- Trough under a robot vehicle; a 13 kg battery, 350 × 198 × 145 mm, slides into it sideways. 120 a year.
- Datum: vehicle's middle (x sideways, y forward), heights from the floor.
- It hangs from two walls at height 230: M5 at x ±105 and ±205, y ±138.
- Slide strips: 3 mm thick on each side, 5 mm underneath, these with their middles at y ±65. The battery needs 1 mm of play a side.
- Door hinges lie against its underside at height 126: M4 at x ±213.5, y ±47 and ±83.
- The doors seal on both open ends and lean: x = 231 at height 130, 241 at 212.
- The battery's end stop takes M5 at x 192, y ±70.
- Four M16 cable glands at x ±62, y ±120, and two M10 antennas at x 0, y ±120, point downward in the open.
- Tyres sweep in to y ±139, up to height 215.
- A 3 g bump makes the battery weigh 383 N. Spray and dirt.

The battery, its strips and its play add up to 198 + 6 + 2 = 206 mm inside. With 2 mm walls the trough is 210 mm wide, well clear of the tyres.

I bend it from one DC01 sheet as a top hat, so floor and walls have no seam to leak. Black paint keeps the spray from rusting it. The brims at the top are 41 mm wide. They take the screws to the walls above, and they give glands and antennas a place outside the trough, facing down.

2 mm is enough. Half the battery's 383 N rests on a strip 39 mm from the wall, which bends the floor with 7.5 N m over 350 mm of length: about 32 MPa.

Both ends are cut on the doors' slope, so that the seals meet an even edge. Hands reach into these mouths, so their edges and the brims' are broken by 0.3 mm. A break along the straight edges alone would leave the cut ends of the floor's two bends sharp at each mouth, so it runs round these too. For this the slope starts at height 131, 1 mm above the bends; the edge there lies 0.1 mm further in, which the soft seals take up. The hinges' clinch nuts sit in the floor.

CAD program (FreeCAD, mm):

```python
"""Battery bay."""

import math
import FreeCAD as App
import Part
from FreeCAD import Vector

BAND_Z = 230
EDGE_BREAK = 0.3  # on the cut edges that a hand meets, where the piece is too large for the tumbler
DOOR_KNEE = 212
DOOR_FOOT = 129
DOOR_LEAN = 10
DOOR_SLANT = math.atan2(DOOR_LEAN, DOOR_KNEE - DOOR_FOOT)
HINGE_X = 237.5
HINGE_Y = 65
HINGE_PITCH = 36
HINGE_REACH = 24
BAY_Y, BAY_Z, BAY_T, BAY_X, BAY_BRIM_Y = 105, 126, 2, 231.3, 146
FLANGE_SCREW_Y = 138
BAY_SCREW_X = (-205, -105, 105, 205)
RISER_X = 62
RISER_Y = 120
GLAND_D = 16
ANTENNA_D = 10
DOCK_X = 175
DOCK_FOOT = 26
DOCK_SCREW_Y = (-70, 70)
CLEAR = {3: 3.4, 4: 4.5, 5: 5.5, 6: 6.6}  # ISO 273 clearance holes
CLINCH_HOLE = {4: 5.4, 5: 6.4}


def beside(path, gap):
    """The polyline that runs gap to the left of path."""
    normals = [Vector(a[1] - b[1], b[0] - a[0], 0).normalize() for a, b in zip(path, path[1:])]
    mitres = [(m + n) / (1 + m.dot(n)) for m, n in zip(normals[:1] + normals, normals + normals[-1:])]
    return [(p[0] + gap * m.x, p[1] + gap * m.y) for p, m in zip(path, mitres)]


def near(edges, points):
    """The edges whose middle lies at one of the points (y, z)."""
    return [e for e in edges if any(math.dist((e.CenterOfMass.y, e.CenterOfMass.z), p) < 0.01 for p in points)]


def bent(path, thick, reach):
    """A bent sheet, reach long each way along x: one face along path (y, z), the metal to its left, an inside radius at each corner."""
    other = beside(path, thick)
    points = [Vector(-reach, y, z) for y, z in path + other[::-1]]
    sheet = Part.Face(Part.makePolygon(points + points[:1])).extrude(Vector(2 * reach, 0, 0))
    insides, outsides = [], []
    for k in range(1, len(path) - 1):
        a, b, c = (Vector(p[0], p[1], 0) for p in path[k - 1:k + 2])
        inside, outside = (other[k], path[k]) if (b - a).cross(c - b).z > 0 else (path[k], other[k])
        insides.append(inside)
        outsides.append(outside)
    sheet = sheet.makeFillet(2 * thick, near(sheet.Edges, outsides))
    return sheet.makeFillet(thick, near(sheet.Edges, insides))


def long_edges(faces, thick):
    """The edges of a sheet's cut faces, but for those across its thickness."""
    return [edge for face in faces for edge in face.Edges if abs(edge.Length - thick) > 0.01]


def mirrored(half):
    """A polyline on one side of the middle, continued by its mirror image."""
    return half + [(-x, y) for x, y in half[::-1]]


BAY_SCREWS = [(x, y) for y in (FLANGE_SCREW_Y, -FLANGE_SCREW_Y) for x in BAY_SCREW_X]
RISERS = [(x, y) for x in (-RISER_X, RISER_X) for y in (-RISER_Y, RISER_Y)]
ANTENNAS = [(0, RISER_Y), (0, -RISER_Y)]
HINGE_SCREWS = [(s * (HINGE_X - HINGE_REACH), y + e * HINGE_PITCH / 2) for s in (1, -1) for y in (-HINGE_Y, HINGE_Y) for e in (-1, 1)]
DOCK_SCREWS = [(DOCK_X + DOCK_FOOT - 9, y) for y in DOCK_SCREW_Y]


def bay_edges(bay):
    """Both mouths, all round, and the brims."""
    flat = [face for face in bay.Faces if isinstance(face.Surface, Part.Plane)]
    mouths = [face for face in flat if abs(face.normalAt(0, 0).x) > 0.9]
    brims = [face for face in flat if abs(face.CenterOfMass.y) > BAY_BRIM_Y - 0.01]
    return long_edges(mouths + brims, BAY_T)


edges_broken = True

mouth = BAY_X + (DOOR_KNEE - BAY_Z - 2 * BAY_T) * math.tan(DOOR_SLANT)
section = mirrored([(-BAY_BRIM_Y, BAND_Z - BAY_T), (-BAY_Y, BAND_Z - BAY_T), (-BAY_Y, BAY_Z)])
bay = bent(section, BAY_T, mouth)

# the slope starts 1 above the floor's bends, so that the chamfer can run round them
outline = mirrored([(BAY_X, BAY_Z), (BAY_X, BAY_Z + 2 * BAY_T + 1), (mouth, DOOR_KNEE), (mouth, BAND_Z)])
points = [Vector(x, -BAY_BRIM_Y, z) for x, z in outline]
bay = bay.common(Part.Face(Part.makePolygon(points + points[:1])).extrude(Vector(0, 2 * BAY_BRIM_Y, 0)))

holes = []
for centres, d in [(BAY_SCREWS + DOCK_SCREWS, CLEAR[5]), (RISERS, GLAND_D + 0.2), (ANTENNAS, ANTENNA_D + 0.2), (HINGE_SCREWS, CLINCH_HOLE[4])]:
    for x, y in centres:
        holes.append(Part.makeCylinder(d / 2, BAND_Z - BAY_Z, Vector(x, y, BAY_Z)))
bay = bay.cut(holes).removeSplitter()

if edges_broken:
    bay = bay.makeChamfer(EDGE_BREAK, bay_edges(bay))

result = bay
Part.show(result)
```
